- Closes the top of a round column and holds the pin on which a manipulator's arm swings.
- Seat: a recess 132 mm across and 14 mm deep, with a 1 mm chamfer at its mouth, in the column's end, whose outside diameter is 152 mm. The column is open below.
- Pin: a spigot 49.98 mm in diameter and 20 mm long goes down through this part, and a 64 mm foot rests on top. The pin is welded to this part.
- The pin must be square to, and coaxial with, a roller track on the column's outside.
- Loads: 9.4 kN sideways on the pin, 59 mm above the top face, and up to 0.7 kN upward.
- A friction pad 21.8 mm across, centred 57 mm from the axis, rubs on the top with 1.22 kN.
- 200 a year; dusty, dry room.

Squareness to the track matters most, and welding would spoil any accuracy made beforehand. So the blank is a laser-cut ring of S235, 16 mm thick and with a 46 mm bore, which leaves 2 mm to face and 2 mm a side to bore. It is welded into the column's end first, then faced and bored with the roller track clocked true.

The ring is 131.6 mm outside, which leaves 0.2 mm all round in the seat. Faced to 14 mm, it fills the recess, so the face ends flush. The finished bore is 50 mm, with 0.02 mm of play on the spigot and a 1 mm chamfer at the top. The pin is welded in afterwards, all round, in short runs on opposite sides. That still pulls it a little askew, so its bearing seats are left 1 mm oversize and turned true to the track last.

The friction pad reaches 67.9 mm from the axis, but the ring's top face ends at 61.8 mm. The pad therefore crosses the weld, which has to be faced level with the column's rim. The face stays unpainted.

The pin brings 9.4 kN x 59 mm = 0.55 kN m into the ring. Its stiffness under that is to be tested.

With a square outer edge on the ring, the weld, once faced level, would be only as deep as the seat's 1 mm chamfer. There the moment would give 0.55 kN m / (π x 66² x 1 mm) = 40 N/mm² and the sideways load 9.4 kN / (π x 66 x 1 mm) = 45 N/mm², together 60 N/mm². That reverses when the loaded arm swings half round, which makes a range of 120 N/mm², and such a weld bears a range of only about 36 N/mm² two million times. So the ring has a chamfer round its top outer edge that is 4 mm deep after facing (6 mm on the blank), and the weld fills it. In a weld 4 mm deep the range is 30 N/mm².

CAD program (FreeCAD, mm):

```python
"""Column cap, drawn as finished. Faced and bored true to the track once it is welded into the column's end. Its top face is left bare for the friction pad. The origin is in the middle of the underside, and the top face is at z = 14."""

import FreeCAD as App
import Part
from FreeCAD import Vector

LEAD = 0.5  # lead-in chamfer
WELD_GAP = 0.2  # play of a part in a welded seat
CAP_SEAT, CAP_T = 132, 14
WELD_BEVEL = 4  # round the top outer edge, after facing; the weld fills it
BIG_BORE = 50


def rims(part, radius, *heights):
    """The circular edges of that radius at those heights."""
    return [e for e in part.Edges if isinstance(e.Curve, Part.Circle) and abs(e.Curve.Radius - radius) < 1e-4 and any(abs(e.Curve.Center.z - z) < 1e-4 for z in heights)]


def ring(outside, bore, length):
    return Part.makeCylinder(outside / 2, length).cut(Part.makeCylinder(bore / 2, length + 2, Vector(0, 0, -1)))


cap = ring(CAP_SEAT - 2 * WELD_GAP, BIG_BORE, CAP_T)
cap = cap.makeChamfer(2 * LEAD, rims(cap, BIG_BORE / 2, CAP_T))
cap = cap.makeChamfer(WELD_BEVEL, rims(cap, CAP_SEAT / 2 - WELD_GAP, CAP_T))

result = cap
Part.show(result)
```
